Each eye of a plush cat is a black dome, 17 mm across, with a flat back and a 5 mm barbed stem that goes through the fur and is locked behind it. We want a coloured iris round the dome, as a separate part, so that one black eye serves every colour of cat.

Take the fur's face as zero. The dome's flat back stands 1 mm above it, and its straight edge runs from there up to 2.4 mm. The fur is flat over about 20 mm, and its long pile must not creep over the eye. A child may get a nail under the part: the toy test pulls with 90 N, and nothing may come loose. Two per cat make 60,000 a year.

The part is a dished ring, trapped between dome and fur, so it needs no fixing of its own. Its 1 mm floor fills the gap under the dome, with a 5.2 mm bore for the stem. Anyone who pulls at the rim pulls the floor against the dome: 90 N round a 17 mm edge, 1 mm thick, is under 2 MPa in shear. The stem then carries the same 90 N.

ABS moulds with a gloss and in any colour, so a new cat needs only other granules.

The recess is 17.16 mm wide, close enough to show no dark gap. Outside, the ring measures 20.4 mm and holds down the pile; about 1.6 mm of colour shows round the dome. Its top curves from the dome's edge down to a 1 mm rim, which leaves little for a nail to catch. Parting line and gate lie at the back edge, hidden in the pile.

CAD program (build123d, mm):

```python
"""Eye bezel. The dished ring under the eye's dome, which holds the pile down round it."""

from build123d import *

EYE_D = 20.4
PUPIL_D = 17
IRIS_H = 2.4
IRIS_FLOOR = 1
STEM_D = 5

bore, seat = STEM_D / 2 + 0.1, PUPIL_D / 2 + 0.08
with BuildPart() as bezel:
    with BuildSketch(Plane.XZ):
        with BuildLine():
            Polyline((seat + 0.04, IRIS_H), (seat, IRIS_FLOOR), (bore, IRIS_FLOOR), (bore, 0), (EYE_D / 2, 0), (EYE_D / 2 - 0.04, IRIS_FLOOR))
            TangentArc((seat + 0.04, IRIS_H), (EYE_D / 2 - 0.04, IRIS_FLOOR), tangent=(1, 0))
        make_face()
    revolve(axis=Axis.Z)

result = bezel.part
```
